- Hangs a tablet press's discharge chute on the machine and closes the back of the dust box under it.
- Datum: the top outer edge of a fixed iron arm, 62 mm wide. x points outward, z up.
- Arm: flat on top; the chute must rest on it and lift off.
- Dust box: its floor's upper face is at z = -100.5, and its rear edge at x = 3.
- Side sheets: two, 62 mm apart, running from the arm past the box. They are screwed to the arm and stop the chute from tipping.
- The joints to box and sides are permanent and must hold dust.
- Load: about 30 N, chute and tablets.
- Food dust, washed often. 60 a year.

One sheet can do both jobs if it is bent once. A ledge lies 23 mm deep on the arm, and a wall drops 102 mm from it to the box's floor. Both are 62 mm wide, so the side sheets close against the wall's edges and the seams there can be welded dust-tight. Beside the arm the sheets reach only to its top, and meet the ledge at its lower corners.

The sheet is 1.5 mm stainless 304, laser cut, bent and polished after welding. The wall stands 3 mm off the arm's end, which leaves room for the bend's 1.5 mm inside radius. The ledge can then lie flat and doesn't ride on the arm's corner.

Stress is slight. With 30 N about 4 mm beyond the edge, the bending moment is 120 N mm. On a section modulus of 23 mm³ that gives about 5 MPa.

Making the back a separate piece leaves the box open behind, so its floor and front are a single bend too.

The model, in build123d:

```python
"""Chute hanger. Its origin is at the dust box's lower rear corner: x = 3, z = -102 from the brief's datum."""

from build123d import *

X, Y, Z = Vector(1, 0, 0), Vector(0, 1, 0), Vector(0, 0, 1)
HERE = Location()
ADD = Mode.ADD


def at(x, y, z, way=Z):
    """A place whose own z points along way, and whose own y points up if it can."""
    return Plane((x, y, z), x_dir=X if abs(way.Z) == 1 else Z.cross(way), z_dir=way).location


CAM_Z = 1138
CHUTE_Y = (-57, 5)
CHUTE_T = 1.5
DUST_BOX_X = (186, 300)
DUST_BOX_Z = 1036
ON_DUST_BOX = Pos(DUST_BOX_X[0], CHUTE_Y[0], DUST_BOX_Z)


def outline(points):
    """A face through (x, y) or (x, y, corner radius)."""
    with BuildSketch() as s:
        Polygon(*[p[:2] for p in points], align=None)
        for x, y, r in [p for p in points if len(p) == 3]:
            fillet(s.vertices().sort_by_distance((x, y, 0))[0], r)
    return s.sketch


def prism(sketch, z0, z1, place=HERE, mode=ADD):
    extrude(place * Pos(0, 0, z0) * sketch, z1 - z0, dir=Plane(place).z_dir, mode=mode)


def own(built, origin):
    """A piece that is drawn at the machine's heights, about its own origin."""
    with BuildPart() as p:
        add(origin.inverse() * built.part)
    return p.part


FRONT_VIEW = at(0, 0, 0, -Y)  # a sketch in x and z, drawn out toward -y

back, t = DUST_BOX_X[0], CHUTE_T
with BuildPart() as p:
    prism(outline([(160, CAM_Z), (back, CAM_Z, t), (back, DUST_BOX_Z + t), (back + t, DUST_BOX_Z + t), (back + t, CAM_Z + t, 2 * t), (160, CAM_Z + t)]), -CHUTE_Y[1], -CHUTE_Y[0], FRONT_VIEW)

result = own(p, ON_DUST_BOX)
```
